Below a sensor mast on a vineyard machine, low shoots could spring in behind the mast's foot. We want a simple upright guard that hangs from the mast and brushes them aside.

It is held in two standard pipe clamps for 35 mm outside diameter, each 30 mm wide, with centres 1,115 and 1,185 mm above the ground. The guard should reach down to 350 mm or lower, but stay at least 300 mm clear of the ground. Above the upper clamp there is 50 mm of room.

Take 100 N from a bundle of shoots at the lowest point, in any direction. Leaves, spray and rain keep it wet, and members must be able to replace it from stock. Thirty a year.

The clamps settle the outside diameter, so what remains is wall, length and protection. A straight piece of tube does the job and can be replaced with a saw cut.

I take 35 × 3 mm tube in S235, 895 mm long, from 320 to 1,215 mm above the ground. That leaves 15 mm standing above the upper clamp, enough to see that it is fully gripped.

The worst bending is at the lower clamp's edge: 100 N × 0.78 m = 78 N m. The tube's modulus is about 2,220 mm³, so the stress is 35 MPa, and a harder knock has plenty in hand. There are no holes, so the height can be adjusted by loosening the clamps. Zinc plating protects the outside and leaves the diameter true for the clamps, where a thick coating would be crushed. It hardly reaches into the bore, and rain would run in at the open top, so a ribbed plug for 35 × 3 mm tube must close each end once the tube is dry. With heads 4 mm thick, the plugs leave 316 mm to the ground and 31 mm of the room above.

CAD program (FreeCAD, mm):

```python
"""Drop rod."""

import FreeCAD as App
import Part
from FreeCAD import Vector

GUARD_D = 35
GUARD_WALL = 3
DROP_ROD_ZS = (320, 1215)


def boss(d, z0, z1):
    return Part.makeCylinder(d / 2, z1 - z0, Vector(0, 0, z0))


rod = boss(GUARD_D, *DROP_ROD_ZS)
rod = rod.cut(boss(GUARD_D - 2 * GUARD_WALL, *DROP_ROD_ZS))

result = rod
Part.show(result)
```
